1. Four of these hold a chiller's tank above a steel deck; 10,000 a year.
2. Deck: 1.5 mm sheet. An M4 x 12 screw comes up through it.
3. Tank: the underside of its rim lies 137.5 mm above the deck. An M4 x 12 screw comes down through 5 mm of cover, spacer and rim.
4. Round each post is foam with a hole of 15.6 mm at the foot and 13 mm at the top. The foam ends 8 mm below the rim, so a spanner can reach the post there.
5. Load: tank, liquid and pump weigh 10 kg, so 25 N each.
6. The rim may be at −15 °C and the deck at 30 °C. The chiller is rated at 400 W, but at that cold only about 100 W is left, so little heat may pass. Condensation is likely.
7. Both screws must be tightened without the post turning.

Heat, not load, chooses the material: 25 N is nothing for a metal bar. Stainless steel conducts about 16 W/mK, so one post passes 16 x 87 mm² x 45 K / 137.5 mm = 0.46 W, and four pass under 2 W. Aluminium would pass roughly ten times as much, a fifth of the cooling left at that cold. Stainless also stands the condensation, and grade 303 drills and taps well.

Hexagon bar of 10 mm across flats gives a spanner its hold while the screws go in. Across the corners it measures 11.5 mm, which still enters the foam's 13 mm. Bought bar needs only sawing to 137.5 mm, drilling, tapping and tumbling.

Each end has 12 mm of M4 thread in a 3.3 mm hole 15 mm deep, which leaves room under the tap. The lower screw engages 10.5 mm and the upper 7 mm, so neither reaches the end of its thread.

The part in CadQuery (millimetres):

```python
"""Post."""

from math import cos, radians, tan
import cadquery as cq

SKIN = 1
T = 1.5
DECK_Z = 272
RIM_Z = 412
POST_L, POST_AF, POST_THREAD, POST_HOLE = RIM_Z - SKIN - DECK_Z - T, 10, 12, (3.3, 15)  # M4 in both ends
POINT = tan(radians(31))  # slope of a drill's point


def revolved(*profile):
    """Round piece from (diameter, z) corners."""
    return (
        cq.Workplane("XZ")
        .polyline([(d / 2, z) for d, z in profile])
        .close()
        .revolve(360, (0, 0, 0), (0, 1, 0))
    )


core, deep = POST_HOLE
hole = revolved((0, 0), (4, 0), (4, POST_THREAD), (core, POST_THREAD), (core, deep), (0, deep + core / 2 * POINT))
post = (
    cq.Workplane("XY")
    .polygon(6, POST_AF / cos(radians(30)))
    .extrude(POST_L)
    .cut(hole)
    .cut(hole.mirror("XY", (0, 0, POST_L / 2)))
)

result = post
```
